- Job: upper deck of a hobby multicopter, closing the frame over its electronics and carrying the battery.
- Six arms, every 60 degrees about the centre. Each has a seat 2 deep that ends at radius 81.2, and the deck should lie flush.
- Four M2.5 inserts in each arm: two at radius 55, 16 apart, and two at radius 75, 20 apart. A 0.67 kg payload is screwed to the outer ones of four arms.
- A landing pushes each arm inward with about 100 N.
- The 285 g pack, 149 x 49, is stuck on top with hook-and-loop, along one pair of arms.
- A satellite receiver 18 square is taped underneath, beside the pack, and must see the sky through the plate.
- Quantity: 2,000 a year. Every gram counts.

The satellite receiver rules out aluminium and carbon fibre, which block its signal. Bare glass-epoxy lets it through and is stiff enough, so I rout the plate from 2 mm laminate with no copper. The thickness fills the arm's seat.

The shape is a hexagon 120 across flats with six tabs to radius 81, which leaves 0.2 mm to the end of each seat. All 24 screw holes are 2.7 mm.

Six trapezoid windows save about 9 g. Between them I leave spokes 10 wide, each in line with an arm, to carry its push into the middle: 100 / (10 x 2) = 5 MPa. Outside the windows a rim 19.5 wide stays solid, and the receiver fits under it, clear of the pack. Four strap slots, 4 wide, lie in the middle, and the push of the side arms passes round their ends. The window corners have 3.5 mm radii.

CAD program (FreeCAD, mm):

```python
"""Top plate."""

import math
import FreeCAD as App
import Part
from FreeCAD import Vector

PLATE_T = 2
PLATE_APOTHEM, PLATE_FILLET = 60, 10
TAB_R, TAB_W, TAB_ROOT_R, TAB_ROOT_W = 81, 34.6, 50, 41.6
TOP_HOLES = [(55, 8), (55, -8), (75, 10), (75, -10)]
SCREW_HOLE_D = 2.7
WINDOW_APOTHEMS, WINDOW_SPOKE, WINDOW_FILLET = (25, 40.5), 10, 3.5
STRAP_SLOTS, STRAP_SLOT_W = [(6, 38), (18, 28)], 4  # off centre, length


def prism(points):
    """A polygon, extruded to the plate's thickness."""
    corners = [Vector(x, y, 0) for x, y in points]
    wire = Part.makePolygon(corners + corners[:1])
    return Part.Face(wire).extrude(Vector(0, 0, PLATE_T))


def upright_edges(shape):
    return [e for e in shape.Edges if e.BoundBox.ZLength > PLATE_T / 2]


def polar(shape):
    """Six copies around the plate's centre."""
    return [shape.rotated(Vector(0, 0, 0), Vector(0, 0, 1), 60 * i) for i in range(6)]


def plate_outline():
    """A hexagon with a tab for each arm."""
    r = PLATE_APOTHEM / math.cos(math.radians(30))
    hexagon = prism([(r * math.cos(math.radians(60 * i)), r * math.sin(math.radians(60 * i))) for i in range(6)])
    tab = prism([(TAB_ROOT_R, -TAB_ROOT_W / 2), (TAB_R, -TAB_W / 2), (TAB_R, TAB_W / 2), (TAB_ROOT_R, TAB_ROOT_W / 2)])
    outline = hexagon.multiFuse(polar(tab)).removeSplitter()
    roots = [e for e in upright_edges(outline) if math.hypot(e.CenterOfMass.x, e.CenterOfMass.y) < TAB_R]
    return outline.makeFillet(PLATE_FILLET, roots)


def strap_slot(y, length):
    r = STRAP_SLOT_W / 2
    x = length / 2 - r
    wire = Part.Wire([
        Part.LineSegment(Vector(-x, y - r, 0), Vector(x, y - r, 0)).toShape(),
        Part.Arc(Vector(x, y - r, 0), Vector(x + r, y, 0), Vector(x, y + r, 0)).toShape(),
        Part.LineSegment(Vector(x, y + r, 0), Vector(-x, y + r, 0)).toShape(),
        Part.Arc(Vector(-x, y + r, 0), Vector(-x - r, y, 0), Vector(-x, y - r, 0)).toShape(),
    ])
    return Part.Face(wire).extrude(Vector(0, 0, PLATE_T))


# half widths of a window between two spokes, at its inner and outer side
inner, outer = [(a * math.sin(math.radians(30)) - WINDOW_SPOKE / 2) / math.cos(math.radians(30)) for a in WINDOW_APOTHEMS]
window = prism([
    (-inner, WINDOW_APOTHEMS[0]),
    (inner, WINDOW_APOTHEMS[0]),
    (outer, WINDOW_APOTHEMS[1]),
    (-outer, WINDOW_APOTHEMS[1]),
])
window = window.makeFillet(WINDOW_FILLET, upright_edges(window))

cuts = polar(window)
for y, length in STRAP_SLOTS:
    cuts += [strap_slot(y, length), strap_slot(-y, length)]
for x, y in TOP_HOLES:
    cuts += polar(Part.makeCylinder(SCREW_HOLE_D / 2, PLATE_T, Vector(x, y, 0)))

plate = plate_outline().cut(cuts)

result = plate
Part.show(result)
```
